Two ball valves, inlet and outlet, control a hand-pumped reagent dispenser. Design one seat that serves both.

It sits in a plastic valve body, in a pocket 5.9 mm across, and must stay put. In the outlet the pocket is 3.0 mm deep, and the seat must end flush with the body's nose. Liquid enters at the seat's foot and lifts an alumina ball of 4.76 mm. Shut, its centre must lie 3.78 mm above the foot, to suit the spring and lift stop.

The inlet ball closes by weight alone, the outlet ball by a 0.39 N spring, opening at about 0.3 bar. Neither ball may stick. Pressure on a shut ball reaches 2 bar. The feed passage is 2.5 mm wide.

Water, ethanol, bleach and hydrochloric acid, dilute and concentrated, at 15 to 40 °C; steam at 121 °C when empty. Two per dispenser: 40,000 a year.

A ball that closes by its own weight needs a hard, true seat that never swells or creeps. Alumina gives that, matches the ball and bears all the reagents. The ring is pressed from powder and fired, with no undercut, then ground on rim, faces and cone.

The cone stands at 30° to the axis. A ball would wedge below about 11° at a friction of 0.2, so it lifts off freely. It touches on a circle of 4.12 mm, or 13.3 mm². The spring then opens at 0.39 N / 13.3 mm² = 0.29 bar.

The cone's mouth is 4.6 mm, which puts the ball's centre at 3.78 mm and the contact 0.4 mm below the face, clear of the edge. The bore is 3 mm, wider than the feed passage.

Outside, 6.0 mm gives 0.1 mm of interference in the pocket. Both rims have 0.2 mm chamfers, to lead the hard ring into the plastic.

The model, in CadQuery:

```python
"""Valve seat."""

from math import radians, tan
import cadquery as cq

SEAT_D = 6
SEAT_H = 3
SEAT_BORE = 3
SEAT_MOUTH = 4.6
SEAT_ANGLE = radians(30)
SEAT_CONE_H = (SEAT_MOUTH - SEAT_BORE) / 2 / tan(SEAT_ANGLE)

r, bore, mouth = SEAT_D / 2, SEAT_BORE / 2, SEAT_MOUTH / 2
seat = (
    cq.Workplane("XZ")
    .polyline(
        [
            (bore, 0),
            (r - 0.2, 0),
            (r, 0.2),
            (r, SEAT_H - 0.2),
            (r - 0.2, SEAT_H),
            (mouth, SEAT_H),
            (bore, SEAT_H - SEAT_CONE_H),
        ]
    )
    .close()
    .revolve(360, (0, 0), (0, 1))
)

result = seat
```
